Blanks of 3 mm cardboard lie in a stack, and vacuum cups pull the lowest one down past small ledges at its edges. This is one of those ledges.

- Datum: the underside of the lowest blank, at its edge.
- It sits on the end of a flat stainless finger, 44.45 mm wide and 9.5 mm thick, which comes from outside, square to the edge. The finger's underside is 23.4 mm above the datum. Its reach is set by hand.
- It must support the stack and also keep the lowest blanks from creeping outward.
- Load: 125 N down, from a full stack of large blanks and the pull of the cups.
- No sharp edge may mark the board.
- 75 a year.

The ledge and the stop for the blanks' edges make an L, so I fold one from 2.28 mm stainless sheet, which board can rub bare without rusting.

The ledge reaches 14 mm under the blank. That holds the stack, and the lowest blank can still flex off it. With all 125 N at its tip, the bend sees 40 MPa (1,750 N mm / 43.3 mm³), against 205 MPa at yield.

The upright is 60 mm high. The finger meets its back between 23 and 33 mm, which leaves 27 mm above the weld to line up the next blanks. At 50 mm it is wider than the finger by 2.8 mm on each side, and that gives the weld a seat.

It is laser cut, folded once and deburred, since the cups drag every blank over its edge.

The model, in build123d:

```python
"""Finger lip."""

from build123d import *

Z = Vector(0, 0, 1)
GAUGE_13 = 2.28
THIN = 4.76
PLATE = 6.35
LIP = 14
GUIDE_W = 50


def outline(points, r=0):
    """A closed sketch through (x, y) or (x, y, corner radius); r rounds the other corners."""
    with BuildSketch() as sketch:
        Polygon(*[p[:2] for p in points], align=None)
        for p in points:
            if radius := p[2] if len(p) > 2 else r:
                fillet(sketch.vertices().sort_by_distance((p[0], p[1], 0))[0], radius)
    return sketch.sketch


def prism(sketch, start, end, plane=Plane.XY, mode=Mode.ADD):
    extrude(plane.offset(start) * sketch, end - start, dir=plane.z_dir, mode=mode)


def plate(points, t, plane=Plane.XY, r=0):
    prism(outline(points, r), -t / 2, t / 2, plane)


def strip(path, t, width, plane):
    """Sheet bent along its middle line, with the brake's inside radius for that thickness."""
    inside = {0.46: 2, GAUGE_13: 2.5, THIN: 6, PLATE: 10}[t]
    points = [Vector(p) for p in path]
    ways = [(b - a).normalized() for a, b in zip(points, points[1:])]
    faces = {1: [], -1: []}
    for p, before, after in zip(points, [ways[0], *ways], [*ways, ways[-1]]):
        out = Z.cross(before + after) * (t / 2 / (1 + before.dot(after)))
        turn = before.cross(after).Z
        for side, face in faces.items():
            q = p + out * side
            face.append((q.X, q.Y, 0 if abs(turn) < 1e-6 else inside + t * (turn * side < 0)))
    plate(faces[1] + faces[-1][::-1], width, plane)


height = 60

middle = -GAUGE_13 / 2
with BuildPart() as guide:
    strip([(LIP, middle), (middle, middle), (middle, height)], GAUGE_13, GUIDE_W, Plane.XZ)

result = guide.part
```
